We need the cross plate at the front of a combat robot's hull, one a year. It closes the front of the keel and holds the front of the side walls and the deck.

Datum: nose tip, middle plane, hull underside; x runs aft.
- Keel: 80 mm tube, axis 48.5 mm up, its front end at x = 167.
- A 5 mm upright blade on the middle plane passes through, from 8.6 mm up to the deck.
- Side walls: inner faces 116 mm out at x = 163, spreading at 28.2° to the middle plane. Each has two M6 screws at x = 179, 22 and 62 mm up.
- Deck: underside about 92 mm up at x = 163, rising aft at 22.3° and falling outward at 3°. One M6 screw a side at x = 180, 84 mm out.
- Stay at least 2 mm above the hull's underside.

An opponent on the deck can put 500 N on each deck screw. All screws go in from outside, where no spanner reaches behind.

One piece has to meet five neighbours at three different slopes, so I cut it from 4 mm S355 by laser and bend the slopes on.

Two ears, 34 mm long, fold back along the side walls, and two tabs, 34 mm wide and 32 mm long, fold back under the deck. Clinch nuts in them take the six screws, since nobody can hold a nut behind.

The tab's root rules out thin sheet: 500 N × 17 mm = 8.5 N m, on a section of 34 × 4² / 6 = 91 mm³, gives 94 MPa. A 2 mm plate would see 375 MPa and yield.

Notches 4 mm wide separate each tab from the plate's upper edge, so it bends without tearing. The blade's slot is 5.2 mm wide and open at the top, so the blade drops in from above. Two 48 mm holes save about 0.1 kg.

The part in CadQuery (millimetres):

```python
"""Jaw plate. It closes the keel's front end, and carries the armour's front on two ears and the deck on two tabs.

x = 0 is the nose tip and y = 0 the middle plane, but z = 0 lies 20 mm below the hull's underside, which is at z = BELLY.
A w is measured from the middle plane, to either side.
"""

import math
import cadquery as cq

CLINCH_HOLE = 8.7  # for an M6 self-clinching nut
WELD_GAP = 0.1
BELLY = 20
NOSE_BASE, HIP = (158, 115), (596, 350)
SKIN = 1.5
DECK_FRONT_Z = 112
DECK_SLOPE = 22.3
DECK_CAMBER = 3
DECK_SCREW = (180, 84)  # x, w
BAND_SCREWS = [(24, 42), (24, 82)]  # along the wall, z
KEEL_D = 80
JAW_X, JAW_T, JAW_R, JAW_EAR = 163, 4, 5, 34
JAW_TAB = (66, 100, 30)  # from w, to w, length along x
JAW_HOLE = (76, 58, 48)  # w, z, diameter
TONGUE_T = 5
TONGUE_SLOT = TONGUE_T + 2 * WELD_GAP
TRAY_T = 2.5
FLOOR = BELLY + TRAY_T
BAR_T = 6  # floor bars
KEEL_Z = FLOOR + BAR_T + KEEL_D / 2
AFT = cq.Vector(1, 0, 0)


def onto(plane, x, y):
    """The point of a sloping plane above (x, y)."""
    o, n = plane.origin, plane.zDir
    return cq.Vector(x, y, o.z - (n.x * (x - o.x) + n.y * (y - o.y)) / n.z)


def wall(a, b, inset=0.0):
    """The upright plane from a to b in plan, facing outward."""
    along = cq.Vector(b[0] - a[0], b[1] - a[1], 0).normalized()
    out = cq.Vector(-along.y, along.x, 0)
    return cq.Plane(cq.Vector(a[0], a[1], 0) - out * inset, along, out)


def on_wall(plane, along, z):
    return plane.origin + plane.xDir * along + cq.Vector(0, 0, z)


def deck_plane(inset=0.0):
    rise, fall = math.tan(math.radians(DECK_SLOPE)), math.tan(math.radians(DECK_CAMBER))
    up = cq.Vector(-rise, fall, 1).normalized()
    return cq.Plane(cq.Vector(NOSE_BASE[0], 0, DECK_FRONT_Z) - up * inset, normal=up)


def sheet(points, normal):
    """A flat piece of the plate, from its outline on the outer face."""
    outline = cq.Wire.makePolygon(points, close=True)
    return cq.Workplane(obj=cq.Solid.extrudeLinear(outline, [], normal * JAW_T))


# The outline of the right half, and its two flaps, each given from its bend
slot, deep = JAW_T, 2 * JAW_T + JAW_R
ceiling, bow = deck_plane(SKIN), wall(NOSE_BASE, HIP, SKIN)
along = (JAW_X - bow.origin.x) / bow.xDir.x


def top(w, down=0):
    return onto(ceiling, JAW_X, w) - cq.Vector(0, 0, down)


tab = [top(w) for w in JAW_TAB[:2]]
ear = [on_wall(bow, along, z) for z in (tab[1].z - deep, FLOOR)]
notch = [top(JAW_TAB[0] - slot), top(JAW_TAB[0] - slot, deep), top(JAW_TAB[0], deep)]
crown = onto(deck_plane(SKIN + WELD_GAP), JAW_X, 0)
outline = [crown, *notch, *tab, top(JAW_TAB[1], deep), *ear, cq.Vector(JAW_X, 0, FLOOR)]
flaps = [
    ([*tab, *(onto(ceiling, JAW_X + JAW_TAB[2], p.y) for p in tab[::-1])], ceiling.zDir * -1),
    ([*ear, *(p + bow.xDir * JAW_EAR for p in ear[::-1])], bow.zDir * -1),
]

# Bends and flaps; the plate's outline is set back to where each bend begins
flat, pieces = list(outline), []
reach = JAW_R + JAW_T
for (a, b, c, d), inward in flaps:
    i = outline.index(a)
    axis = (b - a).normalized()
    into_plate, into_flap = axis.cross(AFT), inward.cross(axis)
    angle = AFT.getAngle(inward)
    setback, ends = reach * math.tan(angle / 2), []
    for end, way, beside in ((a, axis, (outline[i - 1], d)), (b, axis * -1, (outline[i + 2], c))):
        shift = max(
            setback * (p - end).dot(way) / (p - end).dot(into)
            for p, into in zip(beside, (into_plate, into_flap))
        )
        ends.append(end + way * shift)
    p, q = (end + into_plate * setback for end in ends)
    flat[i], flat[i + 1] = p, q
    pieces.append(
        cq.Workplane(cq.Plane(p, axis, into_plate))
        .rect((q - p).Length, JAW_T, centered=False)
        .revolve(math.degrees(angle), (0, reach), (1, reach))
    )
    pieces.append(sheet([*(end + into_flap * setback for end in ends), c, d], inward))

half = sheet(flat, AFT)
for piece in pieces:
    half = half.union(piece)

# Clinch nuts in the ear and the tab
deck = deck_plane()
band_nuts = (
    cq.Workplane(bow)
    .pushPoints([(s, -z) for s, z in BAND_SCREWS])
    .circle(CLINCH_HOLE / 2)
    .extrude(-JAW_T)
)
deck_nut = (
    cq.Workplane(cq.Plane(onto(deck, *DECK_SCREW), normal=deck.zDir))
    .workplane(offset=-SKIN)
    .circle(CLINCH_HOLE / 2)
    .extrude(-JAW_T)
)
jaw_hole = (
    cq.Workplane("YZ", origin=(JAW_X, 0, 0))
    .center(*JAW_HOLE[:2])
    .circle(JAW_HOLE[2] / 2)
    .extrude(JAW_T)
)
half = half.cut(band_nuts).cut(deck_nut).cut(jaw_hole)

tongue_slot = cq.Workplane(origin=(JAW_X, 0, KEEL_Z - KEEL_D / 2)).box(
    JAW_T, TONGUE_SLOT, DECK_FRONT_Z, centered=(False, True, False)
)
result = half.mirror("XZ", union=True).cut(tongue_slot)
```
